Every crank and lever in an animated figure needs a pivot for its connecting link. One design serves all ten places.

- Datum: the outer face of the crank or lever, a steel plate 10 mm thick with an M8 through thread.
- The link is 6 mm thick. A spherical bearing sits at its middle, with a ball 9 mm wide and a 10 mm bore.
- A motor shaft ends 13 mm above the datum. The link must pass over it with at least 2 mm to spare.
- The link must come off without unscrewing the pivot.
- Nothing may rise above 33 mm, where the hide can reach.
- The link pulls and pushes with 600 N, 25 times a minute. A stalled motor gives 3.2 kN.
- It gets no maintenance, and damp is possible.
- 300 a year.

The link's height sets the pin. A hexagon 14 mm high puts the ball at 14 mm and the link's underside at 15.5, so it clears the shaft by 2.5. The hexagon is also the spanner grip, and turning from 14 mm hexagon bar leaves it ready made.

The link acts 18.5 mm above the plate. At 600 N that is 11 N m, which would put 430 MPa in the 6.4 mm relief if the stud bent freely. It mustn't: the relief lets the hexagon seat flat, and the tightened shoulder takes the bending. In a stall, 59 N m over the hexagon's 7 mm half width pulls the stud with about 8.5 kN, or 260 MPa. That calls for C45 rather than mild steel, and for a test.

The journal is 9.96 mm, leaving a thin gap for retaining compound in the ball. An 8 mm groove above takes an E-clip. The link comes off once the clip is out and the compound is broken loose. The pin ends at 26.8 mm. Zinc plating resists damp.

The model, in CadQuery:

```python
"""Link pin. The datum, the outer face of the crank or lever, lies at z = 26; the link's end points up."""

import math
import cadquery as cq

LEVER_PLATE = 10
LINK_BUSH = {"bore": 10, "width": 9}  # spherical plain bearing GE10C, ISO 12240-1; its outer ring is as wide as a link
BOND = 0.04
LEAD_IN = 0.5
SLIP = 0.2
CRANK_Z, PIN_HEX, PIN_RISE, PIN_THREAD, PIN_STUD = 16, 14, 14, 8, 11
LINK_CLIP = {"groove": 8, "thick": 1}
CLIP_PLAY, CLIP_LAND = 0.05, 2.5


def turned(outline):
    """Revolves an outline of radius, z about z."""
    return cq.Workplane("XZ").polyline(outline).close().revolve(360, (0, 0), (0, 1))


def journal(d, clip, root, groove):
    """A pin's outline from its root to its end, with the groove for an E-clip."""
    radius, land = d / 2, groove + clip["thick"] + CLIP_PLAY
    end = land + CLIP_LAND
    return [(radius, root), (radius, groove), (clip["groove"] / 2, groove), (clip["groove"] / 2, land), (radius, land), (radius, end - LEAD_IN), (radius - LEAD_IN, end), (0, end)]


PIN_FOOT = CRANK_Z + LEVER_PLATE
LINK_GROOVE = PIN_FOOT + PIN_RISE + LINK_BUSH["width"] + SLIP
PIN_RELIEF = (6.4, 2)  # diameter, width

tip, relief = PIN_FOOT - PIN_STUD, PIN_FOOT - PIN_RELIEF[1]
result = (
    cq.Workplane("XY")
    .workplane(offset=PIN_FOOT)
    .polygon(6, PIN_HEX / math.cos(math.pi / 6))
    .extrude(PIN_RISE)
    .union(turned([(0, tip), (PIN_THREAD / 2 - 1, tip), (PIN_THREAD / 2, tip + 1), (PIN_THREAD / 2, relief), (PIN_RELIEF[0] / 2, relief),
                   (PIN_RELIEF[0] / 2, PIN_FOOT), *journal(LINK_BUSH["bore"] - BOND, LINK_CLIP, PIN_FOOT + PIN_RISE, LINK_GROOVE)]))
)
```
